- Output gear of a camera head's roll drive. It is free on its shaft and drives it through friction, so that it can slip at 0.9 N m.
- Shaft: 16.96 mm in diameter.
- Datum: the face that a friction lining (17.2 to 25 mm in diameter) presses with 210 N.
- A snap ring on the shaft holds the gear from the other side. It bears 3 mm from the datum, is 19.8 mm across and 1.2 mm thick.
- Pinion: 18 teeth, module 0.8, 20 degrees, centre 20.8 mm away. Its teeth run from 2.5 to 6 mm from the datum.
- A fixed plate stands 6.5 mm from the datum.
- 4 rpm, greased, in dry gas. 200 a year.

The centre distance sets the teeth: 2 × 20.8 / 0.8 − 18 = 34. The tip diameter is 28.8 mm.

The snap ring and the pinion want different widths. A gear that ended at the ring would be 3 mm wide and meet the pinion over only 0.5 mm. So the gear is 5.5 mm wide, and a recess of 21.5 mm takes the ring, leaving a 3 mm web for it to bear on. The mesh is then 3 mm wide, and 1 mm stays free to the fixed plate.

At slip the tooth force is 0.9 / 0.0136 = 66 N. That bends the teeth with about 75 MPa, which brass bears. Brass also runs well on the steel shaft when the clutch slips. The root circle of 25.2 mm just holds the 25 mm lining. The blank is turned and faced, then hobbed.

The part in CadQuery (millimetres):

```python
"""Roll gear."""

import math
import cadquery as cq

CARRIER_T = 22
ARCH_T = 8
CARRIER_FRONT = -CARRIER_T - ARCH_T
NECK_L = 43
NECK_SPIGOT = 15
ROLL_TAIL_BEARING = (17, 26, 5)
CAP_T = 4
SPINDLE_X = CARRIER_FRONT - NECK_L - 1 - CAP_T
SPINDLE_L = -SPINDLE_X - 1
SPINDLE_CLIP = CARRIER_FRONT + NECK_SPIGOT - SPINDLE_X
FINE_MODULE = 0.8
ROLL_TEETH = 34
LINING_T = 0.5
ROLL_SHIM = (17, 24, 1)
ROLL_SPRING = (18, 24, 3)
CLUTCH_PLATE_T = 3
CLUTCH_PLATE_Z = SPINDLE_CLIP + 1 + ROLL_SHIM[2] + ROLL_SPRING[2]
ROLL_GEAR_Z = CLUTCH_PLATE_Z + CLUTCH_PLATE_T + LINING_T
ROLL_GEAR_WEB = 3
ROLL_GEAR_RECESS = 21.5


BACKLASH = 0.08  # of the module


def flank_points(module, teeth):
    """Radius and half tooth angle at the foot, the pitch circle and the tip of a 20 degree involute."""
    r = module * teeth / 2
    base = r * math.cos(math.radians(20))
    involute = lambda radius: math.tan(math.acos(base / radius)) - math.acos(base / radius)
    half = (math.pi / 2 - BACKLASH) / teeth + involute(r)
    return [(radius, half - involute(radius)) for radius in (max(base, r - 1.25 * module), r, r + module)]


def polar(r, angle):
    return (r * math.cos(angle), r * math.sin(angle))


def spur_teeth(blank, module, teeth, start, end):
    """Cuts the gaps into a blank about z; a tooth stands on +x."""
    gap = tooth_gap(module, teeth, start, end).val()
    gaps = (
        cq.Workplane("XY")
        .polarArray(0, 180 / teeth, 360, teeth)
        .eachpoint(lambda loc: gap.moved(loc))
    )
    return blank.cut(gaps)


def tooth_gap(module, teeth, start, end):
    """One gap, about +x."""
    side = [(r, math.pi / teeth - half) for r, half in flank_points(module, teeth)]
    root, clear = module * (teeth / 2 - 1.25), module * (teeth / 2 + 1.6)
    (foot, a), (pitch, m), (tip, b) = side
    return (
        cq.Workplane("XY", origin=(0, 0, start))
        .moveTo(*polar(root, -a))
        .lineTo(*polar(foot, -a))
        .threePointArc(polar(pitch, -m), polar(tip, -b))
        .lineTo(*polar(clear, -b))
        .lineTo(*polar(clear, b))
        .lineTo(*polar(tip, b))
        .threePointArc(polar(pitch, m), polar(foot, a))
        .lineTo(*polar(root, a))
        .close()
        .extrude(end - start)
    )


teeth = ROLL_TEETH
bore_d = ROLL_TAIL_BEARING[0]
width = SPINDLE_L - ROLL_GEAR_Z
recess = ROLL_GEAR_RECESS
web = ROLL_GEAR_WEB

tip = FINE_MODULE * (teeth / 2 + 1)
gear = (
    cq.Workplane("XY")
    .circle(tip)
    .circle(bore_d / 2)
    .extrude(width)
    .faces(">Z")
    .workplane()
    .circle(recess / 2)
    .cutBlind(web - width)
)
gear = spur_teeth(gear, FINE_MODULE, teeth, 0, width)

result = gear
```
